Between helmet and jaw our toy robot's head has an open visor, and behind it we want a coloured band with two eyes. It should go in with no fastener of its own.

Heights are from the helmet's lower edge, places from the head's centre. In front the visor is open from 0 down to −3.2. The head's inside there is an oval, 33.0 wide and 37.6 long, narrowing toward the chin. Two pegs of 2.4 mm come down from the helmet, 8.5 to each side and 3 forward of centre. Their shoulders end at −4.7, and the jaw's bosses meet them from below at −6.0.

No light or wiring is planned. The part carries no load, but it must not rattle out when the robot falls. Quantity: 100,000 a year.

The helmet's shoulders and the jaw's bosses leave 1.3 mm, so a plate of that thickness is trapped when the head is closed. It is half an oval, with two 2.6 mm holes that drop over the pegs. That holds it with no clip or glue.

From the plate's front edge a thin band rises behind the visor. It follows the head's outline about 0.7 mm inside the wall. It reaches up to +0.7, past the helmet's edge, so nobody sees over it.

The eyes are two half-round notches of 5.6 mm, 9.6 to each side, cut down from the band's top. Through the visor they look like dark half discs, and they need no paint.

I mould it in red ABS, so the colour is in the plastic. The notches are open at the top, so plate, band and notches draw out of a plain two-part mould.

The part in CadQuery (millimetres):

```python
"""Eye insert. The red band behind the visor, trapped on the helmet's two pegs."""

import cadquery as cq

WALL = 1.3
DRAFT = 1.0
RUN = 0.2
PEG_D = 2.4
HEAD_W = 36.4
HEAD_L = 41
PUPIL_D, PUPIL_X = 5.6, 9.6
HEAD_POSTS, EYE_INSET, EYE_Z = [(-8.5, -3), (8.5, -3)], 2.4, -6


def head_band(outer, low, high):
    """A thin wall that follows the head's outline, so far inside it."""
    def body(by_low, by_high):
        return (
            cq.Workplane("XY", origin=(0, 0, low))
            .ellipse(HEAD_W / 2 - by_low, HEAD_L / 2 - by_low)
            .workplane(offset=high - low)
            .ellipse(HEAD_W / 2 - by_high, HEAD_L / 2 - by_high)
            .loft(combine=False)
        )

    return body(outer, outer + 0.1).cut(body(outer + 1.3, outer + 1.2))


back = (
    cq.Workplane("XY", origin=(0, 0, EYE_Z))
    .moveTo(0, (30 - 6.5) / 2)
    .rect(50, 30 + 6.5)
    .extrude(9, taper=-DRAFT)
)
pupils = (
    cq.Workplane("XZ")
    .pushPoints([(-PUPIL_X, 0.7), (PUPIL_X, 0.7)])
    .circle(PUPIL_D / 2)
    .extrude(HEAD_L)
)
front_half = (
    cq.Workplane("XY", origin=(0, 0, EYE_Z))
    .moveTo(0, -HEAD_L / 2)
    .rect(HEAD_W, HEAD_L)
    .extrude(WALL)
)
floor = (
    cq.Workplane("XY", origin=(0, 0, EYE_Z))
    .ellipse(HEAD_W / 2 - EYE_INSET, HEAD_L / 2 - EYE_INSET)
    .extrude(WALL)
    .intersect(front_half)
    .cut(
        cq.Workplane("XY", origin=(0, 0, EYE_Z))
        .pushPoints(HEAD_POSTS)
        .circle((PEG_D + RUN) / 2)
        .extrude(WALL)
    )
)

result = head_band(EYE_INSET, EYE_Z + WALL, 0.7).cut(back).cut(pupils).union(floor)
```
